A small camera must be held at a drone's nose between two identical side supports, and aimed by hand from 10° down to 50° up. Design the support, 4,000 a year, measuring from the camera's tilt axis.

Each side of the camera has an M2 thread on the axis and another 6.5 mm from it, directly above it when the camera looks level. The supports stand between two hub plates, whose facing surfaces lie 18 mm below and 13 mm above the axis. Both plates are 2 mm thick, end 7 mm behind the axis, and have a slot 12.1 x 4.1 mm centred 23.5 mm behind it. The ground is 22.5 mm below the axis. The camera weighs only 6 g, but it meets knocks on landing, and its picture mustn't shake.

A flat piece can do this if the plates themselves hold it. I rout it from 4 mm phenolic laminate, which fits the slots and needs no mould.

A tab above and below, 12 mm long, enters the plates and ends flush with their outer faces. The shoulders stand 31.08 mm apart for a 31 mm gap, so the plates pinch the cheek when they are bolted, and it can't rattle. Round reliefs at the tabs' corners let the shoulders seat there. At the front both shoulders start 6 mm behind the axis, 1 mm ahead of the plates' edges. If the upper one started level with the edge, its 1.1 mm corner radius would run 0.5 mm in under the plate and stand up to 0.12 mm into it, and the shoulder couldn't seat; now the radius ends about 0.4 mm short of the plate.

The pivot is a 2.2 mm hole. The second screw runs in an arc slot of 6.5 mm radius that spans 60°, so its ends limit the tilt and the same screw locks it. The nose reaches about 12 mm ahead of the axis and shields part of the camera's sides. It drops almost 22 mm below the axis, just clear of the ground. Three windows take out material between the pivot, the shoulders and the tabs, and leave struts between them.

The model, in build123d:

```python
"""Camera cheek."""

from functools import cache
from build123d import *

M2_HOLE = 2.2
PLATE_T, HUB_GAP = 2, 31
BOTTOM_Z = 2.5                      # from the ground to the lower plate's underside
FLOOR_Z = BOTTOM_Z + PLATE_T
ROOF_Z = FLOOR_Z + HUB_GAP
ROUTER_R = 1.1
CHEEK_NIP = 0.08
CAMERA_Y, CAMERA_Z, CAMERA_TILT, CAMERA_LOWEST = -130, FLOOR_Z + 18, 50, -10
CHEEK_T = 4
TILT_R = 6.5
TAB_Y, TAB_L, CHEEK_BACK = -106.5, 12, -97
CHEEK_NOSE, CHEEK_SHOULDERS = [(4, 16.5), (-12.5, -2.5), (-1.5, -22)], (6, 6)       # nose: back and up from the pivot; shoulders: how far back the upper and the lower one start, ahead of the plates' edges at 7
CHEEK_WINDOWS = [[(-8.5, -4), (5, -4), (-1, -16.5)], [(8.5, -3.5), (17, -15), (3, -15)],
                 [(11.5, 10), (28.5, 10), (28.5, -15), (21.5, -15), (11.5, -1)]]


def rounded(points, radius):
    with BuildSketch() as shape:
        add(Face(Wire.make_polygon(points)))
        fillet(shape.vertices(), radius)
    return shape.sketch


@cache
def make_camera_cheek():
    """Flat, with the pivot at the origin; x points to the tail and y up."""
    back, tab = CHEEK_BACK - CAMERA_Y, TAB_Y - CAMERA_Y
    low, high = FLOOR_Z - CAMERA_Z - CHEEK_NIP / 2, ROOF_Z - CAMERA_Z + CHEEK_NIP / 2
    with BuildPart() as cheek:
        with BuildSketch():
            add(rounded([(back, low), (back, high), (CHEEK_SHOULDERS[0], high), *CHEEK_NOSE, (CHEEK_SHOULDERS[1], low)], ROUTER_R))
            with Locations((tab, (low + high) / 2)):
                Rectangle(TAB_L, HUB_GAP + 2 * PLATE_T)
                with GridLocations(TAB_L + ROUTER_R * 1.4, high - low + ROUTER_R * 1.4, 2, 2):          # corner reliefs
                    Circle(ROUTER_R, mode=Mode.SUBTRACT)
            for window in CHEEK_WINDOWS:
                add(rounded(window, ROUTER_R), mode=Mode.SUBTRACT)
            Circle(M2_HOLE / 2, mode=Mode.SUBTRACT)
            SlotArc(Edge.make_circle(TILT_R, start_angle=90 - CAMERA_TILT, end_angle=90 - CAMERA_LOWEST), M2_HOLE, mode=Mode.SUBTRACT)    # ends the tilt
        extrude(amount=CHEEK_T)
    return cheek.part


result = make_camera_cheek()
```
